Inside a tilt bracket, a hydraulic cylinder pushes with up to 70.7 kN on the middle of a 30 mm cross pin. Measured from the bracket's centre plane, the cylinder's eye reaches 31.5 mm to each side, with a bush 40 mm long in its middle. The bracket's walls, 12 mm plate, begin at 100 mm. A 20 mm top plate lies overhead, its underside 28 mm above the pin's axis. Two M16 threads go through it, 49.5 mm to either side of the centre plane and both 19.5 mm to the same side of the pin's axis. Design the support that carries the pin between eye and wall, two per product and 200 a year.

Left alone, the pin would span from wall to wall. Half the force, 35.3 kN, would act 96 mm from the wall's middle. That is 3.4 kNm, or about 1,280 MPa in a 30 mm pin. The support has to reach right up to the eye.

It is a thick tube of S355, turned, 68 mm long. It starts 32 mm from the centre plane, which leaves 0.5 mm beside the eye, and ends on the wall.

The outside diameter is 56 mm, so the tube just touches the top plate and can be welded to it as well as to the wall. The load then enters two plates. The weld to the top plate runs only along the side away from the M16 threads, as a bead on their side would run into them.

At the wall end a 10 mm bevel narrows the tube to 36 mm. It makes room for the weld to the wall and keeps clear of the weld between wall and top plate. The 30 mm bore is finished in line with its opposite partner after welding, since the heat would pull separate bores out of line. It is turned to 29 mm first, which leaves metal to take off; the model shows it finished.

The model, in FreeCAD:

```python
"""Anchor boss, with its bore as finished after welding. z = 0 is the end at the eye, 32 mm from the bracket's centre plane; z runs out to the wall."""

import FreeCAD as App
import Part
from FreeCAD import Vector

LEAD = 0.4  # lead-in of shafts and bores
TOP_Z = 670
TILT_Z = 302
CHEEK_T = 12
CHEEK_Y = 112
TOP_T = 20
INSIDE_Y = CHEEK_Y - CHEEK_T
CROWN = TOP_Z - TILT_Z
ANCHOR = (-128, 320)
ANCHOR_D = 30
ANCHOR_Y = 32
ANCHOR_BOSS_D, ANCHOR_BEVEL = 2 * (CROWN - TOP_T - ANCHOR[1]), 10  # it bears on the top plate; the bevel takes its weld and clears the plate's

length = INSIDE_Y - ANCHOR_Y
outer = ANCHOR_BOSS_D / 2
bore = ANCHOR_D / 2

# (radius, z) around the section
outside = [(outer - LEAD, 0), (outer, LEAD), (outer, length - ANCHOR_BEVEL), (outer - ANCHOR_BEVEL, length)]
inside = [(bore + LEAD, 0), (bore, LEAD), (bore, length - LEAD), (bore + LEAD, length)]

points = [Vector(r, 0, z) for r, z in outside + inside[::-1]]
section = Part.Face(Part.makePolygon(points + points[:1]))

result = section.revolve(Vector(0, 0, 0), Vector(0, 0, 1), 360)
Part.show(result)
```
